The front of a small hollow robot joint needs a closure that turns with the output, keeps the gear's grease in and lets 6 mm of cables through. It sits at z = 0 on a 31 mm steel ring with a 20.6 mm counterbore 3.8 mm deep, four M1.6 threads at 90° steps on a 27.5 mm circle, and eight M2 threads 30° and 60° past each of those for the user's tool, which rests at z = 3 mm on a 31 h7 pilot and clamps 4.8 N m through the closure. Behind it, a 10 mm motor shaft ends at z = -1 and runs at 5,960 rpm in a 10 x 14 x 3 mm lip seal, and a cable tube, 7.47 mm outside, must be carried with its end at z = 1.4; 1,500 a year.

Grease can leave by two ways, past the counterbore and past the shaft, and the closure must block both within 3 mm of thickness and a short spigot. It is turned from 6061-T6 bar, its pockets and holes are milled, and it is anodised.

The spigot is 20.57 mm across and 3.6 mm long. Its groove, 19 mm at the bottom, squeezes a 1 mm O-ring to 0.8 mm. Inside, a 14 mm bore takes the lip seal from behind and clears the shaft's end by 0.4 mm. A 7.5 mm socket, 2 mm deep, follows for the tube, then the 6 mm hole with a rounded mouth that spares the cables.

Four pockets, 2 mm deep and open to the rim, sink the M1.6 heads below the tool's face and leave 1 mm under them. The M2 screws pass 2.5 mm holes. A recess 22 mm across and 0.3 mm deep makes the tool rest on the outer part of the face.

CAD program (FreeCAD, mm):

```python
"""Output cap. Shuts the gear's grease room, and carries the motor shaft's seal and the cable tube."""

import math
import FreeCAD as App
import Part
from FreeCAD import Vector

PILOT_D = 31
BORE_D = 6
CAP_T = 3
EDGE, LEAD = 0.2, 0.3  # broken edges; lead-in chamfers
SLIP = 0.03
CLEARANCE = {1.6: 1.8, 2: 2.2}
OUTPUT_PCD = 27.5
OUTPUT_CLEAR = 2.5
CAP_SCREW_ANGLES = range(0, 360, 90)
OUTPUT_ANGLES = [a + k for a in CAP_SCREW_ANGLES for k in (30, 60)]
RECESS_D, RECESS_H, MOUTH_R = 22, 0.3, 1
POCKET_W, POCKET_H, POCKET_R, POCKET_WALL = 4, 2, 0.8, 0.75  # its straight walls run out into the rim in a radius
SEAT_D, SPIGOT_L = 20.6, 3.6  # the cap's spigot in the circular spline
CAP_GROOVE_D = 19
CAP_GROOVE_W = 1.3
CAP_GROOVE_Z = -2.4
SHAFT_SEAL_D = 14
SHAFT_SEAL_W = 3
TUBE_D = 7.5
TUBE_IN = 2


def polar(radius, angle):
    return radius * math.cos(math.radians(angle)), radius * math.sin(math.radians(angle))


def circle_of(pcd, angles, z=0):
    """Places on a bolt circle, each with its x pointing outward."""
    return [App.Placement(Vector(*polar(pcd / 2, a), z), App.Rotation(Vector(0, 0, 1), a)) for a in angles]


def half_section(*corners):
    """The face of a round piece, from its corners as (diameter, z)."""
    points = [Vector(d / 2, 0, z) for d, z in corners]
    return Part.Face(Part.makePolygon(points + points[:1]))


def rims(piece, *corners):
    """A piece's edges that run round its axis at (diameter, z)."""
    round_edges = [e for e in piece.Edges if isinstance(e.Curve, Part.Circle) and math.hypot(e.Curve.Center.x, e.Curve.Center.y) < 1e-4]
    return [e for e in round_edges for d, z in corners if abs(2 * e.Curve.Radius - d) < 1e-4 and abs(e.Curve.Center.z - z) < 1e-4]


def pocket_outline(grow=0, inset=0, z=0):
    """A cap screw's pocket about its screw, open toward +x; inset moves the whole outline inward."""
    half, mouth = POCKET_W / 2 + grow - inset, POCKET_W / 2 + POCKET_R
    radius = POCKET_R - grow + inset
    side, end = mouth - inset, POCKET_WALL + POCKET_W - inset
    corner = POCKET_WALL + math.sqrt(radius ** 2 - inset ** 2)
    dx, dy = polar(radius, (90 + math.degrees(math.asin(inset / radius))) / 2)

    def line(a, b):
        return Part.LineSegment(Vector(*a, z), Vector(*b, z)).toShape()

    def arc(a, b, c):
        return Part.Arc(Vector(*a, z), Vector(*b, z), Vector(*c, z)).toShape()

    return Part.Wire([
        arc((0, half), (-half, 0), (0, -half)),
        line((0, -half), (POCKET_WALL, -half)),
        arc((POCKET_WALL, -half), (POCKET_WALL + dx, -mouth + dy), (corner, -side)),
        line((corner, -side), (end, -side)),
        line((end, -side), (end, side)),
        line((end, side), (corner, side)),
        arc((corner, side), (POCKET_WALL + dx, mouth - dy), (POCKET_WALL, half)),
        line((POCKET_WALL, half), (0, half)),
    ])


spigot, groove_top, seal_z = SEAT_D - SLIP, CAP_GROOVE_Z + CAP_GROOVE_W, SHAFT_SEAL_W - SPIGOT_L
cap = half_section(
    (BORE_D, CAP_T - RECESS_H), (RECESS_D - 2 * RECESS_H, CAP_T - RECESS_H), (RECESS_D, CAP_T), (PILOT_D, CAP_T), (PILOT_D, 0),
    (spigot, 0), (spigot, groove_top), (CAP_GROOVE_D, groove_top), (CAP_GROOVE_D, CAP_GROOVE_Z), (spigot, CAP_GROOVE_Z),
    (spigot, -SPIGOT_L), (SHAFT_SEAL_D, -SPIGOT_L), (SHAFT_SEAL_D, seal_z), (TUBE_D, seal_z), (TUBE_D, seal_z + TUBE_IN), (BORE_D, seal_z + TUBE_IN),
).revolve(Vector(0, 0, 0), Vector(0, 0, 1), 360)
cap = cap.makeFillet(MOUTH_R, rims(cap, (BORE_D, CAP_T - RECESS_H)))
cap = cap.makeChamfer(LEAD, rims(cap, (PILOT_D, CAP_T), (spigot, -SPIGOT_L), (SHAFT_SEAL_D, -SPIGOT_L), (TUBE_D, seal_z)))
cap = cap.makeChamfer(EDGE, rims(cap, (PILOT_D, 0)))

# Screw pockets, open to the rim, with chamfered edges
pocket = Part.Face(pocket_outline()).extrude(Vector(0, 0, -POCKET_H))
pocket_edge = Part.makeLoft([pocket_outline(LEAD), pocket_outline(LEAD, 2 * LEAD, -2 * LEAD)], True, True)
for place in circle_of(OUTPUT_PCD, CAP_SCREW_ANGLES, CAP_T):
    cap = cap.cut(pocket.transformed(place.toMatrix()))
    cap = cap.cut(pocket_edge.transformed(place.toMatrix()))
for place in circle_of(OUTPUT_PCD, CAP_SCREW_ANGLES):
    cap = cap.cut(Part.makeCylinder(CLEARANCE[1.6] / 2, CAP_T, place.Base))
for place in circle_of(OUTPUT_PCD, OUTPUT_ANGLES, CAP_T):
    sink = OUTPUT_CLEAR / 2 + EDGE / 2
    cap = cap.cut(Part.makeCylinder(OUTPUT_CLEAR / 2, CAP_T, place.Base, Vector(0, 0, -1)))
    cap = cap.cut(Part.makeCone(sink, 0, sink, place.Base, Vector(0, 0, -1)))

result = cap
Part.show(result)
```
